A small servo tilts the camera in the base of a drone, and it needs something to hang from. Zero is on the servo's shaft, at the case's shaft face; x points away from the camera, y forward, z up.

- Above: a metal plate at z = 14, with M2.5 threads at x = 10.4, y = -1.5 and 4.5.
- Servo: case 20 mm long in y, 8.5 high and 15.5 deep, centred on y = -5.7. Its ears' front faces lie at x = 3.4, with holes at y = 6.7 and -18.1 for 2.2 x 6.5 mm tapping screws.
- Room: the turning camera holder stays beyond x = -3.1, except for a hub 8 mm across that comes to x = -0.6. A pillar starts at y = 10.6, and the body's wall is at x = 15.9. Beyond x = 9.2 a groove in the body's corner brings the wall in to y = 7.7.

Camera and holder weigh 11 g, centred at x = -14.3; the servo weighs 5 g. Launch is 30 g. We build 100 a year.

At 100 a year, with light loads and an odd shape, this is a job for sintered PA12: frame, flange and screw bosses come in one piece without a tool.

An upright frame, 3.4 mm thick, surrounds the servo with 0.15 mm of play. The servo's ears lie on its face. The tapping screws reach 5.5 mm past the ears, more than the frame's thickness, so two bosses run on to x = -2.2. That is 0.9 mm short of the turning holder.

A flange, 11.6 mm wide and 2.5 thick, goes over the servo to the plate's threads. At launch the camera pulls down with 0.011 · 300 = 3.3 N, 24.7 mm from the screws: 82 N mm. Between the two 2.9 mm holes and the edges 5.8 mm of width remains, which bends with about 14 MPa, a third of what the nylon bears. The frame ends at y = 9.2, clear of the pillar, and the flange at y = 7.3, 0.4 mm short of the wall round the groove.

The model, in CadQuery:

```python
"""Camera bracket. Hangs the tilt servo under the metal plate; its origin is on the servo's shaft"""

import cadquery as cq

FLOOR_Z = 69
PILOT = 1.7
CAMERA_Y = 12
CAMERA_Z = 55
TILT_SERVO = dict(length=20, width=8.5, height=15.5, offset=5.7, tab=3.4, tab_t=1, holes=24.8)
TILT_X = 14.3
BRACKET_T, BRACKET_BOSS, BRACKET_SCREWS = 2.5, 5.6, [(24.7, 10.5), (24.7, 16.5)]
CLEAR = {2: 2.4, 2.5: 2.9, 3: 3.4}
OUT = (False, True, False)


s, top = TILT_SERVO, FLOOR_Z - CAMERA_Z
plate = cq.Workplane(origin=(0, -s["offset"], -s["width"] / 2 - 2)).box(
    s["tab"], s["holes"] + 5, top + s["width"] / 2 + 2, centered=OUT
)
shelf = cq.Workplane(
    origin=(0, sum(y for x, y in BRACKET_SCREWS) / 2 - CAMERA_Y, top - BRACKET_T)
).box(13.5, 11.6, BRACKET_T, centered=OUT)
window = cq.Workplane(origin=(0, -s["offset"], -s["width"] / 2 - 0.15)).box(
    s["tab"], s["length"] + 0.3, s["width"] + 0.3, centered=OUT
)

servo_face = cq.Workplane("YZ", origin=(s["tab"], 0, 0))
servo_screws = [(-s["offset"] + k * s["holes"] / 2, 0) for k in (1, -1)]
bosses = servo_face.pushPoints(servo_screws).circle(2.2).extrude(-BRACKET_BOSS)

bracket = (
    plate.union(shelf)
    .cut(window)
    .union(bosses)
    .copyWorkplane(servo_face)
    .pushPoints(servo_screws)
    .hole(PILOT, BRACKET_BOSS)
    .copyWorkplane(cq.Workplane("XY", origin=(0, 0, top)))
    .pushPoints([(x - TILT_X, y - CAMERA_Y) for x, y in BRACKET_SCREWS])
    .hole(CLEAR[2.5], BRACKET_T)
)

result = bracket
```
